Main member of a rail guide block; it passes a machine table's load into four rows of 4 mm balls. Datum: centre of the underside, x along the rail, z up.
- Table: rests at z 25.4; M5 screws at x ±25, y ±16, full thread down to 6 mm deep; side shoulder at y 22, touching the top 8 mm.
- Rail: 20 wide, top at z 12.9.
- Loaded rows: y ±10, z 12.6 and 6.6, contact at 45 degrees, 16 balls each.
- Return rows: y ±17.83, z 14.26 and 4.94, 4.4 clear.
- End caps: M2.5 screws, 5 deep, at y ±8.5, z 21 and y ±19, z 9.6; 4.1 bosses, 0.8 high, round the latter.
- Ball retainers reach y ±9.6 and z 15.6; bottom seals need 32 x 2.5 at the underside.
- Load: 48 kN down once, on 32 balls.
- 100,000 a year. The shop can't saw short drawn profile, nor grind inside beyond six diameters.

Forty-eight kilonewtons on 32 balls at 45 degrees is 2,120 N each, so the raceways must be hard while threads and thin walls stay tough. That calls for 20MnCr5, carburised locally. With sawn profile ruled out, the blank is forged, then milled and broached to one section throughout.

Sixteen balls at 4.04 mm pitch take 64.6 mm, so the body is 65.2 mm long. The grooves have a 2.04 mm radius and fall away by 0.02 mm over the last 6 mm, so balls load up gradually. They lie open to the channel, which is itself open below, so a profiled wheel of 16 mm reaches them from there, less than one diameter deep. They are ground after hardening, guided from the ground top and side.

The top has three lands and each side an 8 mm band; the surfaces beside them lie 0.4 mm lower, which leaves less to grind. The M5 holes end in flat floors at 8.4 mm, 0.5 mm above the return bores. Seats 4.2 mm wide and 1 mm deep take the caps' bosses.

The model, in FreeCAD:

```python
"""Body."""

import math
import FreeCAD as App
import Part
from FreeCAD import Vector

RAIL_W = 20
RAIL_GAP = 0.3  # to body, caps and retainers
BALL_D = 4  # for preload the balls are graded a few microns over this
WAY_D = 4.4  # their way through turns and return bores
RACE_R = 0.51 * BALL_D
CROWN, CROWN_L = 0.02, 6  # the raceways fall away toward their ends, so that a ball takes up its load gradually
CONTACT = 45  # degrees, face to face
ROW_Y, MID_Z, ROW_DZ = RAIL_W / 2, 9.6, 3
TURN_R, TURN_TILT = 4, 12  # the circuits splay outward, to leave room for a screw between them
TURN_Y = ROW_Y + TURN_R * math.cos(math.radians(TURN_TILT))
TURN_DZ = ROW_DZ + TURN_R * math.sin(math.radians(TURN_TILT))
CIRCUITS = [(side, level) for side in (1, -1) for level in (1, -1)]
ROWS = [(side * ROW_Y, MID_Z + level * ROW_DZ) for side, level in CIRCUITS]
BORES = [(side * (2 * TURN_Y - ROW_Y), MID_Z + level * (2 * TURN_DZ - ROW_DZ)) for side, level in CIRCUITS]
BODY_L, BODY_W, BODY_H = 65.2, 44, 25.4
BAND_H, RELIEF = 8, 0.4  # the reference band, and the step beside band and lands
MID_LAND, RELIEF_W = 8.5, 7.2
TOP_CHAMFER, FOOT_CHAMFER = 0.4, 1
MOUNT_X, MOUNT_Y, MOUNT_D = 50, 32, 5  # square block 20 long top, M5
MOUNT_PITCH, MOUNT_THREAD, MOUNT_DRILLED = 0.8, 7.2, 8.4  # 6 of full thread and a bottoming tap's lead; flat floor
MOUTH = 0.25  # chamfer of the holes
LEAD_IN = WAY_D / 2 + MOUTH  # radius of the mouths of the balls' way
DRILL_POINT, FLAT_POINT = 140, 180
CHANNEL_W, CHANNEL_H, CHANNEL_R = 19.4, 15.7, 0.5  # the raceways' shoulders reach past the balls' centres
REBATE_W, REBATE_H = 32, 2.5  # takes the bottom seals and the feet of the lower retainers
SCREW_D = 2.5
SCREW_PITCH = 0.45
SCREW_THREAD = 7
SCREW_DRILLED = 8
SEAL_SCREW_Y = 19
CAP_SCREW_Y, CAP_SCREW_Z = 8.5, 21  # above the grease channel in the end caps
SEAL_SCREWS = [(side * SEAL_SCREW_Y, MID_Z) for side in (1, -1)]
CAP_SCREWS = [(side * CAP_SCREW_Y, CAP_SCREW_Z) for side in (1, -1)]
BOSS_D = 4.2
BOSS_SEAT = 1


def groove_centres(outward):
    """Centres of the arcs that the balls touch at the contact angle: +1 the rail's, -1 the body's."""
    shift = outward * (RACE_R - BALL_D / 2)
    dy, dz = shift * math.cos(math.radians(CONTACT)), shift * math.sin(math.radians(CONTACT))
    return [(side * (ROW_Y + dy), MID_Z + level * (ROW_DZ + dz)) for side, level in CIRCUITS]


def channel_section():
    """The body's channel and seal rebates. Square block 20."""
    # (y, z) of the +y half, from the roof down, with sharp corners
    return [
        (CHANNEL_W / 2, CHANNEL_H),
        (CHANNEL_W / 2, MID_Z + ROW_DZ),
        (RAIL_W / 2 + RAIL_GAP, MID_Z + ROW_DZ),
        (RAIL_W / 2 + RAIL_GAP, MID_Z - ROW_DZ),
        (CHANNEL_W / 2, MID_Z - ROW_DZ),
        (CHANNEL_W / 2, REBATE_H),
        (REBATE_W / 2, REBATE_H),
        (REBATE_W / 2, 0),
    ]


def turned(profile, side=1):
    """A (radius, z) profile turned about the z axis; on the given side of the rail its seam faces the rail."""
    points = [Vector(0, -side * r, z) for r, z in profile]
    face = Part.Face(Part.makePolygon(points + points[:1]))
    return face.revolve(Vector(0, 0, 0), Vector(0, 0, 1), 360)


def along_x(shape, x, y, z, end=1):
    """The shape with its z axis laid along x, toward the given end, and its origin at the point."""
    return shape.rotated(Vector(0, 0, 0), Vector(0, 1, 0), end * 90).translated(Vector(x, y, z))


def raceway_profile():
    """A raceway's (radius, x), crowned at both ends."""
    end = BODY_L / 2
    return [(RACE_R + CROWN, -end), (RACE_R, CROWN_L - end), (RACE_R, end - CROWN_L), (RACE_R + CROWN, end)]


def raceway(side):
    return turned([(0, -BODY_L / 2)] + raceway_profile() + [(0, BODY_L / 2)], side)


def drill_point(d, angle):
    return d / 2 * math.tan(math.radians(90 - angle / 2))


def tapped_hole(d, pitch, thread, drilled, point):
    """The room of a blind tapped hole below the origin, with its chamfer and drill point."""
    core = (d - pitch) / 2
    return turned([(0, 0), (0, -drilled - drill_point(2 * core, point)), (core, -drilled), (core, -thread),
                   (d / 2, -thread), (d / 2, -MOUTH), (d / 2 + MOUTH, 0)])


mount_hole = tapped_hole(MOUNT_D, MOUNT_PITCH, MOUNT_THREAD, MOUNT_DRILLED, FLAT_POINT)
screw_hole = tapped_hole(SCREW_D, SCREW_PITCH, SCREW_THREAD, SCREW_DRILLED, DRILL_POINT)
boss_seat = Part.makeCylinder(BOSS_D / 2, BOSS_SEAT, Vector(0, 0, -BOSS_SEAT))
return_bore = turned([
    (0, -BODY_L / 2),
    (LEAD_IN, -BODY_L / 2),
    (WAY_D / 2, MOUTH - BODY_L / 2),
    (WAY_D / 2, BODY_L / 2 - MOUTH),
    (LEAD_IN, BODY_L / 2),
    (0, BODY_L / 2),
])

# the section's +y half, from the channel's roof round to the middle land
half = channel_section() + [
    (BODY_W / 2 - RELIEF - FOOT_CHAMFER, 0),
    (BODY_W / 2 - RELIEF, FOOT_CHAMFER),
    (BODY_W / 2 - RELIEF, BODY_H - BAND_H),
    (BODY_W / 2, BODY_H - BAND_H),
    (BODY_W / 2, BODY_H - TOP_CHAMFER),
    (BODY_W / 2 - TOP_CHAMFER, BODY_H),
    (MID_LAND / 2 + RELIEF_W, BODY_H),
    (MID_LAND / 2 + RELIEF_W, BODY_H - RELIEF),
    (MID_LAND / 2, BODY_H - RELIEF),
    (MID_LAND / 2, BODY_H),
]
outline = half + [(-y, z) for y, z in reversed(half)]
section = Part.makePolygon([Vector(-BODY_L / 2, y, z) for y, z in outline + outline[:1]])
body = Part.Face(section).extrude(Vector(BODY_L, 0, 0))

# round the corners of channel and rebates
corners = [Vector(0, side * y, z) for side in (1, -1)
           for y, z in ((CHANNEL_W / 2, CHANNEL_H), (REBATE_W / 2, REBATE_H))]
body = body.makeFillet(CHANNEL_R, [e for e in body.Edges
                                   if any(e.CenterOfMass.distanceToPoint(c) < 1e-4 for c in corners)])

for (side, level), (y, z) in zip(CIRCUITS, groove_centres(-1)):
    body = body.cut(along_x(raceway(side), 0, y, z))
for x in (-MOUNT_X / 2, MOUNT_X / 2):
    for y in (-MOUNT_Y / 2, MOUNT_Y / 2):
        body = body.cut(mount_hole.translated(Vector(x, y, BODY_H)))
for y, z in BORES:
    body = body.cut(along_x(return_bore, 0, y, z))
for end in (1, -1):
    x = end * BODY_L / 2
    for (side, level), (y, z) in zip(CIRCUITS, ROWS):  # lead-in of the raceways
        lead_in = turned([(0, -LEAD_IN), (LEAD_IN, 0), (0, 0)], side)
        body = body.cut(along_x(lead_in, x, y, z, end))
    for y, z in SEAL_SCREWS + CAP_SCREWS:
        body = body.cut(along_x(screw_hole, x, y, z, end))
    for y, z in SEAL_SCREWS:
        body = body.cut(along_x(boss_seat, x, y, z, end))

result = body
Part.show(result)
```
